Behind the hinge edge of a door leaf folded from 2 mm aluminium, 1752 mm high, this part stiffens the border and receives the screws of three hinges; 40 are needed a year, and as many mirrored ones for the left door. It lies in the fold between the leaf's face and its side flange, where the bend's inside radius is 2 mm, and has 32 mm of width from the flange to the edge of the window pane. The M5 hinge screws come through the face 13.5 mm from the leaf's edge, at 23, 53, 842, 872, 1661 and 1691 mm above its bottom, and reach 9 mm behind the sheet; the top hinge pulls with up to 180 N, and a person may lean on the shut door with 300 N, half of which comes to this edge.

The border needs a closed section, and the hinges need a deep thread. A stock tube with 3 mm walls would give M5 less than four turns, so the section has its own die: 20 x 40 mm, with 3 mm walls at the sides and rear and 7.5 mm in front. Six M5 threads go straight into that front wall, nine turns each, and no nuts have to be held inside a closed tube. The section is symmetrical across its width, so one die serves both hands.

Strength isn't the limit. Leaning puts 150 N between two hinges 819 mm apart, 150 x 819 / 4 = 31 N m, or about 10 MPa.

At 20 mm wide it stays 12 mm clear of the pane. Its 3 mm outer corners clear the leaf's bend, so it sits against face and flange. The length is 1744 mm, which leaves 2 mm to each end flange. It is 6063-T6, which can be welded to the leaf and painted with it.

The part in CadQuery (millimetres):

```python
"""Right hinge stile. The origin is the middle of the leaf's outer face; x runs toward the hinge edge, y from the face toward the stile, z upward."""

import cadquery as cq

SIDES = (-1, 1)  # left, right
SIZE = 2000
HALF = SIZE / 2
FLOOR_GAP = 40
PROFILE_H = 100
INNER = HALF - PROFILE_H
SILL, LINTEL = FLOOR_GAP + PROFILE_H, SIZE - PROFILE_H
POST_L = LINTEL - SILL
MID_Z = (SILL + LINTEL) / 2
JAMB_W = 50
DOOR_GAP = 3
DOOR_T = 2
DOOR_W, DOOR_H = INNER - JAMB_W - 1.5 * DOOR_GAP, POST_L - 8
DOOR_X = (DOOR_GAP + DOOR_W) / 2
STILE_L, STILE_DEPTH, STILE_R = DOOR_H - 4 * DOOR_T, 40, 3
HINGE_STILE_W, HINGE_STILE_WALL, HINGE_STILE_FRONT = 20, 3, 7.5
HINGE_X = INNER - JAMB_W - DOOR_GAP / 2
HINGE_Z = (182, 1001, 1820)
HINGE_HOLE = 15


def hinge_holes(x):
    return [(x, z + s * HINGE_HOLE) for z in HINGE_Z for s in SIDES]


def on_leaf(side, points):
    """Points (x, z) of the machine's front, on a leaf."""
    return [(x - side * DOOR_X, z - MID_Z) for x, z in points]


def leaf_hinge_holes(side):
    return on_leaf(side, hinge_holes(side * (HINGE_X - HINGE_HOLE)))


def stile_middle(edge, width):
    """A stile lies in the fold at a leaf's left or right edge."""
    return edge * (DOOR_W / 2 - DOOR_T - width / 2), DOOR_T + STILE_DEPTH / 2


def hinge_stile(side):
    x, y = stile_middle(side, HINGE_STILE_W)
    hollow_depth = STILE_DEPTH - HINGE_STILE_FRONT - HINGE_STILE_WALL
    hollow_y = DOOR_T + HINGE_STILE_FRONT + hollow_depth / 2
    hollow = (
        cq.Workplane("XY", origin=(x, hollow_y, 0))
        .box(HINGE_STILE_W - 2 * HINGE_STILE_WALL, hollow_depth, STILE_L)
        .edges("|Z")
        .fillet(1)
    )
    holes = (
        cq.Workplane("XZ", origin=(0, DOOR_T, 0))
        .pushPoints(leaf_hinge_holes(side))
        .circle(5 / 2)
        .extrude(-HINGE_STILE_FRONT)
    )
    return (
        cq.Workplane("XY", origin=(x, y, 0))
        .box(HINGE_STILE_W, STILE_DEPTH, STILE_L)
        .edges("|Z")
        .fillet(STILE_R)
        .cut(hollow)
        .cut(holes)
    )


result = hinge_stile(1)
```
